Two gear shafts lie side by side in a robot's wrist, each in taper roller bearings that slide into the case from one end. Their outer rings must be clamped there.
- Datum: shaft A. Shaft B lies 52 mm up and 3 mm across.
- Each bearing stack is 35 mm across and stands 0.1 mm proud of the case's floor. The cage needs a 32 mm opening.
- A 22 mm hub passes through each opening and carries a 49.6 mm gear, whose teeth run 8.1 mm above the floor.
- Room on the floor: 27 mm round each shaft and to either side of the line between them, and 32 mm beyond each shaft at the outer ends.
- Axial thrust: up to 3 kN from one shaft and 1.5 kN from the other.
- In grease; 400 a year.

The height decides this part. The gears run 8.1 mm above the floor and pass over any screw near the shafts. With 0.1 mm of nip, a 3 mm plate and 4 mm screw heads I use 7.1 mm, which leaves 1 mm. With a 4 mm plate the screw heads would touch the teeth.

One plate covers both bearings. It has two 32 mm openings, so it presses on the stacks between 32 and about 35 mm and leaves the cages free. Round each opening runs a 7 mm band. Four ears take M4 screws: one beyond each shaft, and two in the middle that serve both bearings. At about 4 kN each they hold 16 kN against 4.5 kN of thrust.

Because the stacks stand proud, the plate clamps them before it can rest on the case. It is a flat outline with holes, so I laser cut it from S355, tumble the edges and blacken it.

The model, in CadQuery:

```python
"""Bearing retainer.

Shaft A, the brief's datum, is "J6" here and lies at y = -101, z = -26; y runs across and z up.
The case's floor is at x = 704, and the plate and the gears lie on its -x side.
"""

import math
import cadquery as cq

CLEARANCE = {4: 4.5, 5: 5.5, 6: 6.6, 8: 9, 10: 11, 12: 13.5, 16: 18}
CAGE_ROOM = 32
PLATE = 3
HYPOID_OFFSET = 26
PINION_AXES = {"J5": (-98, HYPOID_OFFSET), "J6": (-101, -HYPOID_OFFSET)}
POCKET_FLOOR = 704
NIP = 0.1
RETAINER_EARS = [(PINION_AXES["J6"][0], -50, 7), (-82, 0, 8), (PINION_AXES["J5"][0], 50, 7), (-116, 0, 8)]
RETAINER_OUTLINE = [arc for ear, joint in zip(RETAINER_EARS, ("J6", "J5", "J5", "J6")) for arc in (ear, (*PINION_AXES[joint], 23))]
RETAINER_HOLE = CAGE_ROOM


def tangents(arcs):
    """Start, middle and end of each arc of an outline."""
    normals = []
    for (ua, va, ra), (ub, vb, rb) in zip(arcs, arcs[1:] + arcs[:1]):
        du, dv = ub - ua, vb - va
        normals.append(math.atan2(dv, du) - math.acos((ra - rb) / math.hypot(du, dv)))
    spans = []
    for k, (u, v, r) in enumerate(arcs):
        turn = (normals[k] - normals[k - 1]) % math.tau
        angles = [normals[k - 1] + turn * f for f in (0, 0.5, 1)]
        spans.append([(u + r * math.cos(t), v + r * math.sin(t)) for t in angles])
    return spans


def outline(plane, arcs):
    """The arcs, joined by their tangent lines, as a closed wire on the workplane."""
    spans = tangents(arcs)
    start, middle, end = spans[0]
    profile = plane.moveTo(*start).threePointArc(middle, end)
    for start, middle, end in spans[1:]:
        profile = profile.lineTo(*start).threePointArc(middle, end)
    return profile.close()


retainer = (
    outline(cq.Workplane("YZ", origin=(POCKET_FLOOR - NIP, 0, 0)), RETAINER_OUTLINE)
    .extrude(-PLATE)
    .pushPoints([(y, z) for y, z, _ in RETAINER_EARS])
    .hole(CLEARANCE[4])
    .pushPoints(list(PINION_AXES.values()))
    .hole(RETAINER_HOLE)
)

result = retainer
```
